The countershaft of a punch press runs at 335 rpm in two 6214 bearings, one in each side of the frame. Each bearing needs a cover that retains it and keeps grease in and dust out. One design has to serve both ends.

Dimensions are from the face of the frame's bearing boss, which is 180 mm across:
- Bore 125 H7; its floor is 32.0 mm deep at the pinion's end and 32.3 mm at the flywheel's
- Bearing 24 mm wide. The pinion's end locates the shaft within 0.1 mm, the other floats
- Shaft 70 mm, with a lip seal 70 x 85 x 8
- At the flywheel's end grease arrives radially, 5.4 mm outside the face, through an M6 fitting
- Room: 180 mm across, in the guard's opening, and 22 mm outward to the flywheel's hub
- End thrust from the helical gears: allow 2.6 kN either way
- 120 a year

Two identical covers a press make 120 a year, enough for a simple pattern, so the cap is sand cast in iron and then turned. Casting brings the wide bore and the flange close to size.

A spigot of 124.94 mm enters the frame's bore by 7.9 mm. That leaves the 24 mm bearing 0.1 mm of play over the 32.0 mm floor and 0.4 mm over the 32.3 mm floor, so the same cap locates one end and lets the other float. Spigot and seal seat are turned in one chucking, which keeps the lip true to the shaft.

The seal goes in from the bearing side, against a 3 mm lip at the front. A 5 mm hole runs in from the rim, 5.4 mm above the joint, and opens between bearing and seal. At the pinion's end, where the bearing is greased through the frame's boss, an M6 x 6 set screw plugs this hole. The flange is 174 mm across and 12 mm thick, with four M10 bolts, each taking 2.6 kN / 4 = 650 N of thrust. The nose ends 19 mm out, 3 mm short of the flywheel.

CAD program (CadQuery, mm):

```python
"""Bearing cap."""

import cadquery as cq

GREASE_WAY = 5
NIPPLE_TAP = (6, 8)
BEARING = (70, 125, 24)  # 6214
BEARING_SHOULDER, BEARING_DEPTHS = 112, (32, 32.3)  # the bearing at the flywheel's end floats
BEARING_CAP_D, BEARING_CAP_T, BEARING_CAP_PCD, BEARING_CAP_H = 174, 12, 150, 19
LIP_SEAL = (70, 85, 8)
SEAL_Z = 8
METRIC = {3: (0.5, 3.4, 5.5, 2, 2.4, (3.2, 7, 0.5)), 4: (0.7, 4.5, 7, 2.8, 3.2, (4.3, 9, 0.8)), 5: (0.8, 5.5, 8, 3.5, 4.7, (5.3, 10, 1)),
          6: (1, 6.6, 10, 4, 5.2, (6.4, 12, 1.6)), 8: (1.25, 9, 13, 5.3, 6.8, (8.4, 16, 1.6)), 10: (1.5, 11, 16, 6.4, 8.4, (10.5, 20, 2)),
          12: (1.75, 13.5, 18, 7.5, 10.8, (13, 24, 2.5)), 16: (2, 17.5, 24, 10, 14.8, (17, 30, 3)), 20: (2.5, 22, 30, 12.5, 18, (21, 37, 3)),
          24: (3, 26, 36, 15, 21.5, (25, 44, 4))}

BEARING_NIPPLE = cq.Workplane("YZ", origin=(BEARING_CAP_D / 2 - 1, 0, 5.4))

SPIGOT_R, SPIGOT_Z = BEARING[1] / 2 - 0.03, BEARING[2] + 0.1 - BEARING_DEPTHS[0]
BEARING_CAP_OUTSIDE = [(SPIGOT_R - 1, SPIGOT_Z), (SPIGOT_R, SPIGOT_Z + 1), (SPIGOT_R, 0), (BEARING_CAP_D / 2, 0), (BEARING_CAP_D / 2, BEARING_CAP_T),
                       (SPIGOT_R, BEARING_CAP_T), (BEARING_SHOULDER / 2, BEARING_CAP_H)]
BEARING_CAP_INSIDE = [(BEARING_SHOULDER / 2, SPIGOT_Z), (BEARING_SHOULDER / 2, SEAL_Z), (LIP_SEAL[1] / 2 + 0.3, SEAL_Z), (LIP_SEAL[1] / 2, SEAL_Z + 0.8),
                      (LIP_SEAL[1] / 2, SEAL_Z + LIP_SEAL[2]), (LIP_SEAL[0] / 2 + 1.5, SEAL_Z + LIP_SEAL[2]), (LIP_SEAL[0] / 2 + 1.5, BEARING_CAP_H)]
BEARING_FEED_L = (BEARING_CAP_D - BEARING_SHOULDER) / 2

bolt_holes = (
    cq.Workplane("XY")
    .polarArray(BEARING_CAP_PCD / 2, 45, 360, 4)
    .circle(METRIC[10][1] / 2)
    .extrude(BEARING_CAP_T)
)

result = (
    cq.Workplane("XZ")
    .polyline(BEARING_CAP_OUTSIDE + BEARING_CAP_INSIDE[::-1])
    .close()
    .revolve(360, (0, 0), (0, 1))
    .cut(bolt_holes)
    .cut(BEARING_NIPPLE.circle(10 / 2).extrude(2))
    .cut(BEARING_NIPPLE.circle(NIPPLE_TAP[0] / 2).extrude(-NIPPLE_TAP[1]))
    .cut(BEARING_NIPPLE.circle(GREASE_WAY / 2).extrude(-BEARING_FEED_L))
)
```
